The knee of a powered prosthetic leg is driven by a ball screw whose nut must push and pull on the shank while it tilts about 8° in all. This part joins the nut to two fixed lugs with inner faces 34 mm apart; on the pivot axis, an 8 mm journal reaches 6 mm in from each lug and runs in a greased bronze bush with a 10 mm outside, 5 mm long under a 13 × 1 mm flange. Square to that axis and through its middle runs the 12 mm screw; the nut's body is 19 mm across, and its M16×1 nose is 10 mm long. The force reaches 1,450 N either way and reverses at every step, and 5 are needed a year.

Force enters through a thread on one axis and leaves through two bushes on another, so the piece is a plain block with crossed holes. It is milled from 7075-T6, which holds both the fine thread and the pressed bushes.

The width is 31.8 mm. With the two 1 mm bush flanges that makes 33.8 mm, which leaves 0.1 mm of float at each lug. The bush seats are reamed 10 mm and 5.6 mm deep, so a 5 mm bush never bottoms. Each bush sees 1,450 / 2 / (8 × 5) = 18 MPa.

The M16×1 thread goes right through, so the screw can run on below. At 14 mm high, the block takes the whole 10 mm nose and leaves 2 mm round the bush seats. At 24 mm deep it leaves 4 mm of metal on either side of the thread. The long edges are rounded to 2.5 mm.

The part in OpenSCAD (millimetres):

```openscad
/* Nut carrier. */

$fn = 96;

SIDES = [-1, 1];
FLOAT = 0.1;
LUG = 9;
PIVOT_SEAT = 10;
PIVOT_BUSH = 5;
PIVOT_FLANGE = 1;
CARRIER_DEEP = 24;
CARRIER_HIGH = 14;
FRAME_HALF = 26;
GAP_HALF = FRAME_HALF - LUG;
YOKE_HALF = GAP_HALF - FLOAT - PIVOT_FLANGE;
NOSE_D = 16;
CORNER_R = 2.5;
eps = 0.01;

module bush_seats(half) {
    depth = PIVOT_BUSH + 0.6;
    for (s = SIDES)
        translate([0, s * half, 0])
            rotate([s * 90, 0, 0])
                translate([0, 0, -eps])
                    cylinder(d = PIVOT_SEAT, h = depth + eps);
}

// Threads are plain, at their major diameter.
module carrier_holes() {
    cylinder(d = NOSE_D, h = CARRIER_HIGH + 2 * eps, center = true);
}

module block(deep, high, half) {
    rotate([90, 0, 0])
        linear_extrude(height = 2 * half, center = true)
            offset(r = CORNER_R)
                offset(delta = -CORNER_R)
                    square([deep, high], center = true);
}

difference() {
    block(CARRIER_DEEP, CARRIER_HIGH, YOKE_HALF);
    bush_seats(YOKE_HALF);
    carrier_holes();
}
```
